Six of these a year hold a light plastic cover, about 0.13 kg, to the flat deck of an indoor robot. Datum: the point on the deck directly under the cover's wall, with x pointing inward.
- An M3 bolt comes up through the deck at x = 12 mm, with a lock nut on top.
- The cover's wall leans inward by 3° and curves at about 110 mm radius. Its M3 screw enters square to the wall, 10.4 mm above the deck.
- That screw is driven from outside with the cover on, when nobody can reach a nut inside.
- The cover comes off often for access to the electronics.
- Circuit boards stand nearby. At one of the six places a board reaches over the deck from x = 15 mm, with its underside 8 mm up, and one of its posts begins at about x = 20.5 mm. Keep within x = 20 mm, and within 20 mm of height up to x = 15 mm and 7 mm beyond.

One flat face on the deck and another against the wall make this a bent angle. It is laser-cut from 2 mm aluminium 5052, which takes the 2 mm inside bend. The upright leans by the wall's own 3°, so the screw pulls the two flat together.

A 10 mm width keeps the flat upright close to the curved wall: the gap at mid-width is only 5² / (2 × 110) = 0.11 mm. The upright is 16 mm high and has a 4.2 mm hole for a self-clinching M3 nut. The nut stays captive however often the cover comes off, and 2.9 mm of metal is left on each side of its hole.

The foot is 18 mm long, with a 3.4 mm bolt hole 12 mm from the corner. That leaves room for a socket on the lock nut, which is tightened before the boards go on. Both holes are drilled in a jig after bending, so they are true to the finished angle.

The part in build123d (millimetres):

```python
"""Dome tab."""

from math import cos, radians, sin, tan
from build123d import *

LEGS = 6
SHEET_T = 2  # aluminium brackets
BEND_R = 2
DOME_R = 111
DOME_T = 1.4  # after drawing
DOME_CENTRE = 11  # above its rim
DOME_LIFT = 4  # rim above the deck
DOME_DRAFT = 3
DOME_SCREW_Z = 6.5  # above the rim
DOME_TAB = (18, 16, 10)  # foot, upright, width
TAB_SET_BACK = 0.12  # a flat tab meets the round wall at its edges
DOME_TAB_HOLE = 12  # from the corner
CLINCH_HOLE = 4.2  # self-clinching nut M3
BRACKET_CLEAR = 3.4


def dome_radius(radius, z):
    """Radius at height z of the skirt that runs tangent from a sphere of this radius."""
    return radius / cos(radians(DOME_DRAFT)) + (DOME_CENTRE - z) * tan(radians(DOME_DRAFT))


SPOKES = [Rot(0, 0, 360 / LEGS * k) for k in range(LEGS)]
DOME_TABS = [s * Pos(dome_radius(DOME_R - DOME_T, -DOME_LIFT) - TAB_SET_BACK, 0) for s in SPOKES]
DOME_HOLES = [s * Pos(dome_radius(DOME_R, DOME_SCREW_Z), 0, DOME_SCREW_Z) * Rot(0, 90 - DOME_DRAFT, 0) for s in SPOKES]
TAB_THREAD = DOME_TABS[0].inverse() * Pos(0, 0, DOME_LIFT) * DOME_HOLES[0] * Pos(0, 0, -DOME_T - TAB_SET_BACK)


def angle_section(foot, upright, lean=0):
    """Section of a bent bracket: the outer corner at the origin, the foot toward -x, the upright leaning over it."""
    slope, across = tan(radians(lean)), SHEET_T / cos(radians(lean))
    top = Vector(-upright * slope, upright)
    with BuildSketch(mode=Mode.PRIVATE) as section:
        Polygon((-foot, 0), (0, 0), top, top - Vector(cos(radians(lean)), sin(radians(lean))) * SHEET_T,
                (-across - SHEET_T * slope, SHEET_T), (-foot, SHEET_T), align=None)
        fillet(section.vertices().sort_by_distance((-SHEET_T, SHEET_T, 0))[0], BEND_R)
        fillet(section.vertices().sort_by_distance((0, 0, 0))[0], BEND_R + SHEET_T)
    return section.sketch


section = angle_section(*DOME_TAB[:2], DOME_DRAFT)
with BuildPart() as tab:
    extrude(Plane.XZ * section, amount=DOME_TAB[2] / 2, both=True)
    with Locations((-DOME_TAB_HOLE, 0)):
        Hole(BRACKET_CLEAR / 2)
    with Locations(TAB_THREAD):
        Hole(CLINCH_HOLE / 2, SHEET_T + 1)

result = tab.part
```
